A palm strap is built up from five layers of plywood, and four of these parts hold the layers together, two at each side of the hand.

The layers, from rear to front, are 3, 4, 3, 4 and 3 mm thick. The middles of the two outermost layers must end up 14.8 mm apart, so that the inner layers are not squeezed when the sheet comes out thick. The builder stacks the layers one by one and presses on the last by hand, with no glue and no gauge.

The holes in the layers can be cut to suit, up to 5 mm long and one sheet thickness wide. Nothing may stand out at front or rear, where the hand and wrist pass. The wearer's hand pushes the rear layer forward with up to 10 N at each of the four places. We need 12,000 a year.

The builder has no gauge, so the peg itself must set the spacing. It is 17.8 mm long, flush with the outer faces, and stepped. The body is 4 mm wide and 11.8 mm long, and at each end a tenon 3 mm wide and 3 mm long goes into an outer layer. The outer layers stop on the shoulders, and the three inner ones, 11 mm together, keep 0.8 mm of room.

The shoulders are 0.5 mm on each side. A push of 10 N presses on them with 10 / (2 x 0.5 x 3) = 3.3 MPa, which the wood bears easily.

It is laser-cut from 3 mm birch plywood, grain lengthwise. Both ends are alike, so either can go in first, and each has a 0.5 mm lead-in to find its hole. The tenons are square, 3 x 3 mm, so a peg can also be pressed in a quarter turn out. The next layer's hole, 3 mm across, then won't pass over the 4 mm body, and the builder must turn the peg before going on.

CAD program (CadQuery, mm):

```python
"""Strap peg."""

import cadquery as cq

T = 3
T_THICK = 4                     # the strap's second and fourth layers
PLAY = 0.2                      # between neighbouring layers, as much as the sheet's thickness strays
PEG_W, SHOULDER = 4, 0.5        # the peg's body; the outer layers are pressed home on its shoulders, which keep the play between the layers
LEAD = 0.5                      # lead-in of the tenons
STRAP_PITCH = T + T_THICK + 2 * PLAY

length = 2 * STRAP_PITCH + T
width = PEG_W

tongue = width / 2 - SHOULDER
tenons = cq.Workplane("XY").box(length, 2 * tongue, T).edges("|Z").chamfer(LEAD)
body = cq.Workplane("XY").box(length - 2 * T, width, T)

result = body.union(tenons)
```
